Two signal contacts in each vehicle charging socket grip the plug's 3 mm pins; that makes 40,000 a year. Each carries at most 12 mA and ends in a crimp on a 0.5 mm² lead. The plug side can get wet; the lead side must stay dry.

Datum: z = 0 where the O-ring's straight bore begins in the plastic socket body, z toward the plug.

- Body: bore 7.0 mm from z = 0 to 2, with a 20° lead-in from z = −1.2. At −1.2 is a shoulder, with an 8.8 mm bore behind it. In front, the passage narrows from 5.3 mm to about 4.9 mm at z = 24.
- O-ring: 4.3 × 1.5 mm. It goes on the contact first and must end up in the straight bore.
- Retaining cap: presses at z = −3; its hole for the crimp is 2.7 mm.
- Order of contact: the power contacts begin at z = 26. The signal contacts must touch later, by about 2 mm.

The crimp needs a metal that deforms without cracking, and the fingers need some spring. Brass C260 does both. The sleeve is turned, slit, and silver-plated so that a tiny current passes reliably.

Its mouth lies at z = 24, 2 mm behind the power contacts. Two crossed slits, 0.5 mm wide and 12 mm deep, make four fingers. A 2.8 mm band at the mouth grips the 3 mm pin, so each finger bends 0.1 mm; behind the band the bore opens to 3.2 mm. The stress at the slits' roots is about 3 × 110,000 × 0.54 × 0.1/10² = 180 MPa.

The body is 4.6 mm across, which leaves the O-ring 1.2 mm, a 20% squeeze. The bore ends at z = 9.5, so the metal is solid under the ring and water can't pass through to the lead.

An 8.5 mm collar sits between shoulder and cap. A 6.8 mm step ahead of it pushes the ring through the lead-in. The crimp barrel is 2.4 mm across with a 1.1 mm bore.

CAD program (CadQuery, mm):

```python
"""Pilot sleeve."""

from math import radians, tan
import cadquery as cq

PILOT_SLEEVE = dict(bore=2.8, relief=3.2, outside=4.6, length=24, floor=9.5, collar=8.5, barrel=2.4, wire=1.1, slit=0.5, finger=12)
LEAD_IN, BAND, COLLAR, BARREL, CRIMP = 0.4, 2, 3, 10, 8
DRILL_POINT = 140
CONE = 1.2
PUSHER = 1.1


def sleeve(bore, relief, outside, length, floor, collar, barrel, wire, slit, finger):
    """Four fingers, whose band at the mouth grips the plug's pin; a stepped collar; a crimp barrel."""
    end, point = -COLLAR - BARREL, 0.5 / tan(radians(DRILL_POINT / 2))
    body = (
        cq.Workplane("XZ")
        .polyline([
            (wire / 2, end), (barrel / 2, end), (barrel / 2, -COLLAR), (collar / 2, -COLLAR), (collar / 2, -CONE),
            (outside / 2 + PUSHER, -CONE), (outside / 2 + PUSHER, 0), (outside / 2, 0), (outside / 2, length),
            (bore / 2 + LEAD_IN, length), (bore / 2, length - LEAD_IN), (bore / 2, length - BAND), (relief / 2, length - BAND), (relief / 2, floor),
            (bore / 2, floor), (0, floor - bore * point), (0, end + CRIMP + wire * point), (wire / 2, end + CRIMP),
        ])
        .close()
        .revolve(360, (0, 0, 0), (0, 1, 0))
    )
    slits = cq.Workplane("XY", origin=(0, 0, length))
    return (
        body
        .cut(slits.box(collar, slit, 2 * finger))
        .cut(slits.box(slit, collar, 2 * finger))
    )


result = sleeve(**PILOT_SLEEVE)
```
